- Ties the two side trusses of a boat's sensor arch together and supports the plates that carry radar and lidar.
- Three per boat, 60 a year.
- Datum: the boat's centreline. The trusses' inner faces are flat and upright, at 320 either side, and each tube is welded between them.
- Its top lies level with the trusses' upper faces, and a 3 mm plate is welded on it.
- Two 20 mm square props are welded under the aft tube, 143 either side of the centreline.
- Weight above: a 3.8 kg radar shared by two tubes, or a 1.5 kg lidar on one.
- Worst load: a person pulls or leans with 500 N at mid-span, in any direction.
- Outdoors, in salt spray.

A load from any direction suggests a square section. I take 30 × 30 × 2 box tube in 6061.

With its ends counted as free, 500 N at mid-span bends it by 500 × 640 / 4 = 80 N m. Square to a face, over 1,961 mm³, that is 41 MPa. The worst pull is slantwise, across the corners: there the modulus is only 1,387 mm³, and the stress 58 MPa. It sags 1.3 mm either way. The welded ends only help. 58 MPa also leaves something for the softening beside the plate's weld.

The length is the full 640 mm between the trusses. Both ends are sawn square, so they butt flat on the inner faces and the tube itself sets the trusses' spacing during welding. The flat top gives the plate a 30 mm seat. There are no holes, so all three tubes are the same and no water gets in once they are welded.

The part in OpenSCAD (millimetres):

```openscad
// Cross tube.

$fn = 96;

ARCH_Y = 335;
TUBE = 30;
TUBE_WALL = 2;
ARCH_INSIDE = ARCH_Y - TUBE / 2;
eps = 0.5;

// A length of box tube along x.
module box_tube(length, deep, wide, wall) {
    difference() {
        cube([length, deep, wide], center = true);
        cube([length + 2 * eps, deep - 2 * wall, wide - 2 * wall], center = true);
    }
}

box_tube(2 * ARCH_INSIDE, TUBE, TUBE, TUBE_WALL);
```
